Field crews lose filler caps. Design a tether that keeps the cap on the spray tank of our drone.

Heights count from the tank's flat top, and everything is centred on the filler neck. The neck is 85 mm outside, with thread ridges 1.2 mm high and a 2.5 mm radius at its root. The cap is 110 mm across. Screwed down, its lower edge is 3.2 mm above the tank and its top face 26.7 mm. On top is a round knob, 16 mm across and 2.5 mm high, under a 26 mm head that is fitted last. The nearest screws, M4 x 10 on 12 mm washers, hold the battery tray; they stand 116 mm behind the neck's centre and 40 mm to either side. Tray and washer are 3.1 mm thick together, and the thread below is 8 mm deep.

The cap needs three and a half turns to come off, and the tether must not wind up. Taken off, the cap should be able to lie beside the neck. The tether will be wetted with crop chemicals, oils and solvents among them, and tugged by hand.

2,000 a year.

The tether is a flat strap with an eye at each end, one on the cap's knob and one on a battery tray screw. I die cut it from 1.5 mm FKM sheet. EPDM is cheaper and stands water-based chemicals, but oils and hydrocarbon solvents swell and weaken it, and the sprays carry both. FKM stands these, though ketones swell it; contact with oily mixtures and with ketone solvents should still be tried.

On the filler, the only free place besides the knob is the 3.2 mm slit under the cap. An eye there would lie round the neck, and with the cap off only the thread ridges would hold it. To stretch its rim by 2 per cent takes about 5 MPa x 0.02 x 12 mm² = 1.2 N, so any tug would pull it off.

That end therefore goes to one of the two near tray screws, with a 9.5 mm eye and a 4 mm rim. It lies on the screw's 12 mm washer, round two plain M4 washers (9 mm across, 0.8 mm thick) and under one of 20 x 1.5 mm, so that the screw clamps metal only. I ask the tray's designer for these three washers and for an M4 x 12 screw in this place, which leaves 12 - 3.1 - 1.6 - 1.5 = 5.8 mm in the thread.

The knob's eye is 16.6 mm, so the knob turns in it and the strap doesn't wind up. Its rim is 4 mm wide and stays under the 26 mm head.

The strap is 14 mm wide. It runs over the cap, drops past its edge and goes on to the screw, 123 mm from the knob, which makes about 142 mm between the eyes' centres. To come off, the cap must rise 19 mm; over its edge to the screw, the strap then needs 55 + 80 = 135 mm. Cap and neck side by side need 55 + 42.5 = 97.5 mm. With the cap that far out to the screw's side of the neck, the strap needs 55 + 77 = 132 mm, so the cap can lie next to the filler with 10 mm of slack left.

To draw the 9.5 mm eye over its 20 mm washer, a tug must stretch it by 110 per cent, which takes about 5 MPa x 1.1 x 12 mm² = 66 N. The knob's eye is the weaker one when pulled upward: it slips over the 26 mm head at 57 per cent, or about 5 MPa x 0.57 x 12 mm² = 34 N, and sooner if the head bends or lets go, which should be tried.

CAD program (CadQuery, mm):

```python
"""Cap tether, die cut from FKM sheet and drawn bent as fitted. One eye is held by a battery tray screw, the other swivels on the cap's knob.

z = 0 is the tether's underside, 3.1 mm above the tank's flat top; x runs from the neck's centre to the screw. TANK_TOP and FILLER_TOP count from the ground.
"""

import cadquery as cq

TANK_TOP = 280
TRAY_SCREW_X, TRAY_STACK, SPACER_D = 122.7, 3.1, 9  # the screw's distance, the tray with its washer, and the washers inside the eye
FILLER_TOP = 299
CAP_T = 2.5
KNOB_D = 16
TETHER_W, TETHER_T, TETHER_REACH, TETHER_RIM, TETHER_BEND = 14, 1.5, 52, 4, 4
GASKET_FITTED = 2.1
STRAINER_RIM = 1
CAP_RISE = STRAINER_RIM + 2 * GASKET_FITTED

TETHER_Z = TANK_TOP + TRAY_STACK  # on the tray screw's washer
TETHER_H = FILLER_TOP + CAP_RISE + CAP_T + TETHER_T - TETHER_Z
TETHER_EYES = (SPACER_D + 0.5, KNOB_D + 0.6)


def tether_end(eye):
    strap = cq.Workplane("XY").box(TETHER_REACH, TETHER_W, TETHER_T, centered=(False, True, False))
    hole = cq.Workplane("XY").circle(eye / 2).extrude(TETHER_T)
    return cq.Workplane("XY").circle(eye / 2 + TETHER_RIM).extrude(TETHER_T).union(strap).cut(hole)


def tether_drop():
    """The strap's way down past the cap's edge, seen from the side."""
    middle, end = TRAY_SCREW_X / 2, TRAY_SCREW_X - TETHER_REACH
    near, far = middle - TETHER_T / 2, middle + TETHER_T / 2
    drop = (
        cq.Workplane("XZ")
        .polyline([(TETHER_REACH, TETHER_H - TETHER_T), (near, TETHER_H - TETHER_T), (near, 0), (end, 0),
                   (end, TETHER_T), (far, TETHER_T), (far, TETHER_H), (TETHER_REACH, TETHER_H)])
        .close()
        .extrude(TETHER_W / 2, both=True)
    )
    for inside, radius in ((True, TETHER_BEND), (False, TETHER_BEND + TETHER_T)):
        drop = (
            drop.edges("|Y")
            .filter(lambda e: abs(e.Center().x - middle) < TETHER_T and (1 < e.Center().z < TETHER_H - 1) == inside)
            .fillet(radius)
        )
    return drop


screw_eye, knob_eye = TETHER_EYES
screw_end = tether_end(screw_eye).rotate((0, 0, 0), (0, 0, 1), 180).translate((TRAY_SCREW_X, 0, 0))
knob_end = tether_end(knob_eye).translate((0, 0, TETHER_H - TETHER_T))

result = tether_drop().union(screw_end).union(knob_end)
```
